Design a piston for an 8 mm bore at up to 0.7 MPa, pushing in both directions. Measure from its front face, rearward.

In front, a magnet holder with a 4.35 mm spigot butts on that face, and 4.45 mm of M3 rod thread reaches past it. The piston takes a double-acting rubber seal for an 8 mm bore and a 5.6 mm groove, 1 mm wide. With the table fully back, the bore ends 5.3 mm behind the datum and widens to 8.7 mm, so the seal must stay ahead of that. Further back a cap has a hollow 5.4 mm wide, which starts at 10.75 mm and ends at 13.95 mm; nothing may hit it.

During assembly a fitter tightens another part on the rod's far end to 0.45 N m and can hold the piston only from the rear, through the open bore. No air may leak along the rod. Two per slide: 3,000 a year.

Holding the piston from behind calls for a socket there, and leakage forbids joining it to the thread. So both are blind: M3 from the front, 5.6 mm deep, and a broached 2.5 mm hexagon from the rear. About 1.1 mm of solid metal stays between the two drill points.

That depth needs a boss behind the piston, 4.6 mm across and 6.3 mm long. It enters the cap's hollow with 0.4 mm all round and stops 2.15 mm before its floor.

The head is 7.9 mm across and 5.5 mm long. The seal groove, 5.6 mm at its root and 1.5 mm wide, runs from 2 to 3.5 mm behind the front face, so the seal never leaves the bore. Under the groove, 1.3 mm of wall remains round the thread.

I turn it from C360 brass, which cuts cleanly and will not gall if it touches the aluminium bore. Lands, groove and thread are cut in one chucking, so they run true.

The part in CadQuery (millimetres):

```python
"""Piston. Its thread and its hexagon socket are blind, so no air passes along the rod."""

import math
import cadquery as cq

POINT = 140  # drill point

ROD_THREAD, ROD_THREAD_PITCH = 3, 0.5
FLOAT_KEY = 2.5
PISTON_D, PISTON_L, PISTON_BOSS_D, PISTON_BOSS_L = 7.9, 5.5, 4.6, 6.3
PISTON_SOCKET, PISTON_SOCKET_HOLE = 2.5, 3.2  # for the key that holds the piston while the part on the rod's far end is tightened
PISTON_GROOVE_D, PISTON_GROOVE_W, PISTON_GROOVE_AT = 5.6, 1.5, 2
PISTON_THREAD = 5.6
HOLE_LEAD = 0.1
LEAD_IN = 0.3


def point_of(d):
    return d / 2 / math.tan(math.radians(POINT / 2))


def turned(*corners):
    """A body of revolution about z through the corners (radius, z)."""
    return cq.Workplane("XZ").polyline(corners).close().revolve(360, (0, 0, 0), (0, 1, 0))


top = PISTON_L + PISTON_BOSS_L
pilot_d = ROD_THREAD - ROD_THREAD_PITCH
pilot_depth = PISTON_THREAD + 2 * ROD_THREAD_PITCH

groove = (
    cq.Workplane("XY", origin=(0, 0, PISTON_GROOVE_AT))
    .circle(PISTON_D / 2 + 1)
    .circle(PISTON_GROOVE_D / 2)
    .extrude(PISTON_GROOVE_W)
)

thread = turned(
    (0, 0),
    (ROD_THREAD / 2 + HOLE_LEAD, 0),
    (ROD_THREAD / 2, HOLE_LEAD),
    (ROD_THREAD / 2, PISTON_THREAD),
    (pilot_d / 2, PISTON_THREAD),
    (pilot_d / 2, pilot_depth),
    (0, pilot_depth + point_of(pilot_d)),
)

socket_hole = turned(
    (0, top),
    (FLOAT_KEY / 2 + HOLE_LEAD, top),
    (FLOAT_KEY / 2, top - HOLE_LEAD),
    (FLOAT_KEY / 2, top - PISTON_SOCKET_HOLE),
    (0, top - PISTON_SOCKET_HOLE - point_of(FLOAT_KEY)),
)

# The room for a hexagon key
hex_socket = (
    cq.Workplane("XY", origin=(0, 0, top))
    .polygon(6, FLOAT_KEY / math.cos(math.radians(30)))
    .extrude(-PISTON_SOCKET)
)

piston = (
    cq.Workplane("XY")
    .circle(PISTON_D / 2)
    .extrude(PISTON_L)
    .edges("%CIRCLE")
    .chamfer(LEAD_IN)
    .faces(">Z")
    .workplane(origin=(0, 0, PISTON_L))
    .circle(PISTON_BOSS_D / 2)
    .extrude(PISTON_BOSS_L)
    .faces(">Z")
    .edges()
    .chamfer(LEAD_IN)
    .cut(groove)
    .cut(thread)
    .cut(socket_hole)
    .cut(hex_socket)
)

result = piston
```
